The axle end of a trolley wheel cluster needs a cover that keeps out street dirt and hides a retaining clip. People must be able to take it off with a screwdriver to remove the cluster, and put it back by hand.

It sits on a flat plastic face. From that face the 10 mm axle stands out 7 mm, with a 20 mm washer and a 16 mm clip on it. The face has three slots, 120° apart and 8.4 mm wide. Their outer edge is at 27.2 mm radius at the face and 27.1 mm at the bottom, 9 mm down, where they open into free space. The slots are 2.8 mm wide radially.

The trolley's width limit leaves 42 mm outside the face. It will be kicked and will scrape along walls. 100,000 a year.

Snapping on and prising off again calls for a tough, springy plastic, so the cap is moulded in polypropylene. It is a stepped dome of 54 mm diameter, 17 mm high with 2 mm walls (1.3 mm under the dimple on top), which clears the axle end easily.

Three claws, 8 mm wide and 1.3 mm thick, go down the slots. Each has a 0.5 mm barb on its outer side that springs out under the slot's end, 9 mm down. Passing the slot bends a claw by 0.5 mm, a strain of about 1.5 × 1.3 × 0.5/9.5² = 1.1%, which polypropylene bears many times. The tips taper to lead in.

The barbs' backs slope at 45°, so a firm pull releases them instead of breaking them. A notch in the rim, 8 mm wide and 2 mm high, takes the screwdriver. It stops 1.2 mm deep, which leaves 0.8 mm of wall to close it. Cut right through the 2 mm wall, it would leave an opening of 8 × 2 mm that lets street dirt in.

The model, in FreeCAD:

```python
"""Cap."""

import FreeCAD as App
import Part
from FreeCAD import Vector
from math import atan, cos, radians, sin, tan

DRAFT, FACE_DRAFT = 0.6, 2
PLAY = 0.2  # of the claws in their slots
HEAD_ROUND = 1
ARMS = 3
ARM_DEPTH = 9
CAP_R, CAP_H, CAP_SIDE, CAP_ROUND, DIMPLE_R, DIMPLE_DEPTH = 27, 17, 13, 4, 7, 0.7
CAP_STEP, CAP_STEP_Z = 2.5, 7
CAP_WALL, CLAW_W, CLAW_T, CLAW_NOSE, CLAW_ANGLE, BARB = 2, 8, 1.3, 2.5, 30, 0.5
PRY_W, PRY_H, PRY_DEPTH = 8, 2, 1.2  # screwdriver notch in the cap's rim, blind to keep dirt out
CLAW_L = ARM_DEPTH + BARB

ORIGIN, Z_AXIS = Vector(0, 0, 0), Vector(0, 0, 1)


def turned(*outline):
    """A solid of revolution about z, from (radius, z) corners."""
    corners = [Vector(r, 0, z) for r, z in outline]
    return Part.Face(Part.makePolygon(corners + corners[:1])).revolve(ORIGIN, Z_AXIS, 360)


def fillet_at(solid, z, radius):
    """Round the edges that lie at height z."""
    edges = [e for e in solid.Edges if all(abs(v.Z - z) < 1e-3 for v in e.Vertexes)]
    return solid.makeFillet(radius, edges)


def dome(inset):
    radius, step, side, top = CAP_R - inset, CAP_STEP_Z - inset, CAP_SIDE - inset, CAP_H - inset
    waist, brim = (radius - z * tan(radians(FACE_DRAFT)) for z in (step, side))
    edge, rise = brim - CAP_STEP, top - side
    crown = (edge**2 + rise**2) / (2 * rise)  # radius of the domed top
    half = atan(rise / edge)
    lines = Part.makePolygon([
        Vector(0, 0, top),
        Vector(0, 0, 0),
        Vector(radius, 0, 0),
        Vector(waist, 0, step),
        Vector(waist - CAP_STEP, 0, step),
        Vector(edge, 0, side),
    ])
    arc = Part.Arc(
        Vector(edge, 0, side),
        Vector(crown * sin(half), 0, top - crown * (1 - cos(half))),
        Vector(0, 0, top),
    )
    profile = Part.Face(Part.Wire(lines.Edges + [arc.toShape()]))
    solid = profile.revolve(ORIGIN, Z_AXIS, 360)
    solid = fillet_at(solid, side, CAP_ROUND - inset)
    return fillet_at(solid, step, HEAD_ROUND)


back, neck, tip = CAP_R - CLAW_T, CAP_R + PLAY / 2, -CLAW_L - CLAW_NOSE

# Three claws; their barbs' backs slope at 45 degrees, so that the cap can be prised off
ring = turned(
    (back, 0), (CAP_R, 0), (neck, BARB - CLAW_L), (neck + BARB, -CLAW_L), (CAP_R - PLAY, tip), (back + PLAY, tip)
)
x, wide = CAP_R - CLAW_W / 2, CLAW_W / 2
narrow = wide - CAP_H * tan(radians(DRAFT))
sector = Part.Face(Part.makePolygon([
    Vector(x, -wide, 0),
    Vector(x, wide, 0),
    Vector(x, narrow, -CAP_H),
    Vector(x, -narrow, -CAP_H),
    Vector(x, -wide, 0),
])).extrude(Vector(CLAW_W, 0, 0))
claw = ring.common(sector.rotated(ORIGIN, Z_AXIS, CLAW_ANGLE))
claws = [claw.rotated(ORIGIN, Z_AXIS, i * 360 / ARMS) for i in range(ARMS)]

dimple = Part.makeCylinder(DIMPLE_R, 2 * DIMPLE_DEPTH, Vector(0, 0, CAP_H - DIMPLE_DEPTH))
notch = Part.makeBox(2 * PRY_DEPTH, PRY_W, 2 * PRY_H, Vector(-CAP_R - PRY_DEPTH, -PRY_W / 2, -PRY_H))

result = dome(0).multiFuse(claws).cut(dome(CAP_WALL)).cut(dimple).cut(notch).removeSplitter()
Part.show(result)
```
